Grippers for loads of 2,000 kg bolt to a robot through this part, with the load's centre up to 750 mm in front and 400 mm off the axis, and up to 17.6 kN m of twist in an emergency stop. Behind it is a reducer's output face, the datum, 300 mm across, with a 160 mm spigot 8 mm high and twelve M20 threads on a 250 mm circle; the reducer's fixed case begins 10 mm behind that face. In front, tools need a 200 mm H7 pilot, with sixteen M20 threads and two 20 mm dowel holes on a 400 mm circle; hands touch the rim at tool changes, and 30 are needed a year.

Two screw circles have to fit in one disc, with a flat face left for the tool. The inner screws are therefore sunk: 19 mm under the heads, 20 mm of head and 1 mm to spare make the disc 40 mm thick.

Twelve M20 on 250 mm hold 12 x 200 kN x 0.15 x 125 mm = 45 kN m by friction, against 17.6. The load's worst tipping moment, 17.4 kN m, pulls the outermost screw with about 23 kN, far below its preload.

The disc is flame-cut from C45 plate and milled on both sides. It is 470 mm across, which leaves 25 mm of steel outside the tool's threads. Behind the rim 10 mm is milled away, which saves 7 kg and still gives the M20 threads 30 mm. The tool's pilot is 12 mm deep and the reducer's 10, so 18 mm of steel remains between them round a 100 mm bore. Edges that hands meet are broken by 0.5 mm.

The part in FreeCAD (millimetres):

```python
"""Tool flange."""

import math

import FreeCAD as App
import Part
from FreeCAD import Vector


def polar(r, angle):
    return r * math.cos(math.radians(angle)), r * math.sin(math.radians(angle))


def ring(d, count, start=0):
    """Points of a bolt circle."""
    return [polar(d / 2, start + 360 * k / count) for k in range(count)]


LEAD_IN = 1
EDGE_BREAK = 0.5  # of milled edges that a hand meets
CLEAR = {3: 3.2, 4: 4.5, 6: 6.6, 8: 9, 10: 11, 12: 13.5, 16: 17.5, 20: 22, 24: 26}  # ISO 273
SPOT = {8: 15, 10: 18, 12: 20, 16: 26, 20: 33, 24: 40}
DOWEL = (20, 50)
J6_PILOT = 160  # of the output's face
J6_OUTPUT_SCREWS = (20, 250, 12)  # thread, circle, count
FLANGE_D, FLANGE_THICK, FLANGE_PILOT, FLANGE_BORE = 470, 40, (200, 12), 100  # laid out like ISO 9409-1, with an H7 pilot and M20 on a circle of 400
FLANGE_SCREWS, FLANGE_DOWELS = ring(400, 16, 11.25), ring(400, 2, 90)
FLANGE_RIM, FLANGE_HUB, FLANGE_GRIP = 30, 320, 19


def circle_of(screws):
    """The points of a reducer's screw circle, half a step off its axes."""
    return ring(screws[1], screws[2], 180 / screws[2])


def drilled(points, d, bottom, top):
    """Cylinders that cut holes between two levels."""
    return [Part.makeCylinder(d / 2, top - bottom, Vector(x, y, bottom)) for x, y in points]


def flange_section():
    """The half section of (radius, level) points, without the screw holes."""
    pilot, deep = FLANGE_PILOT[0] / 2, FLANGE_PILOT[1]
    rim, hub, bore = FLANGE_D / 2, FLANGE_HUB / 2, FLANGE_BORE / 2
    rear, floor = FLANGE_THICK - FLANGE_RIM, FLANGE_THICK - deep
    corners = [
        # inner edge of the bore
        (bore, 10 + EDGE_BREAK), (bore + EDGE_BREAK, 10),
        # pilot on the reducer
        (J6_PILOT / 2, 10), (J6_PILOT / 2, LEAD_IN), (J6_PILOT / 2 + LEAD_IN, 0),
        # rear edge of the hub
        (hub - EDGE_BREAK, 0), (hub, EDGE_BREAK),
        # relief behind the rim
        (hub, rear),
        # rear edge of the rim
        (rim - EDGE_BREAK, rear), (rim, rear + EDGE_BREAK),
        # rim's front edge
        (rim, FLANGE_THICK - EDGE_BREAK), (rim - EDGE_BREAK, FLANGE_THICK),
        # tool pilot
        (pilot + LEAD_IN, FLANGE_THICK), (pilot, FLANGE_THICK - LEAD_IN), (pilot, floor),
        # outer edge of the bore
        (bore + EDGE_BREAK, floor), (bore, floor - EDGE_BREAK),
    ]
    points = [Vector(r, 0, z) for r, z in corners]
    return Part.Face(Part.makePolygon(points + points[:1]))


def tool_flange_cuts():
    inner, spot = circle_of(J6_OUTPUT_SCREWS), SPOT[20] / 2
    edge = FLANGE_THICK - EDGE_BREAK
    cuts = drilled(inner, SPOT[20], FLANGE_GRIP, edge)  # counterbores
    # edges of the counterbores
    cuts += [Part.makeCone(spot, spot + 2 * EDGE_BREAK, 2 * EDGE_BREAK, Vector(x, y, edge)) for x, y in inner]
    cuts += drilled(inner, CLEAR[20], -1, FLANGE_GRIP)  # reducer screws
    through = FLANGE_THICK - FLANGE_RIM - 1
    cuts += drilled(FLANGE_SCREWS, 20, through, FLANGE_THICK + 0.5)  # tool screws
    cuts += drilled(FLANGE_DOWELS, DOWEL[0], through, FLANGE_THICK + 0.5)  # tool dowels
    return cuts


part = flange_section().revolve(Vector(0, 0, 0), Vector(0, 0, 1), 360)

result = part.cut(tool_flange_cuts())
Part.show(result)
```
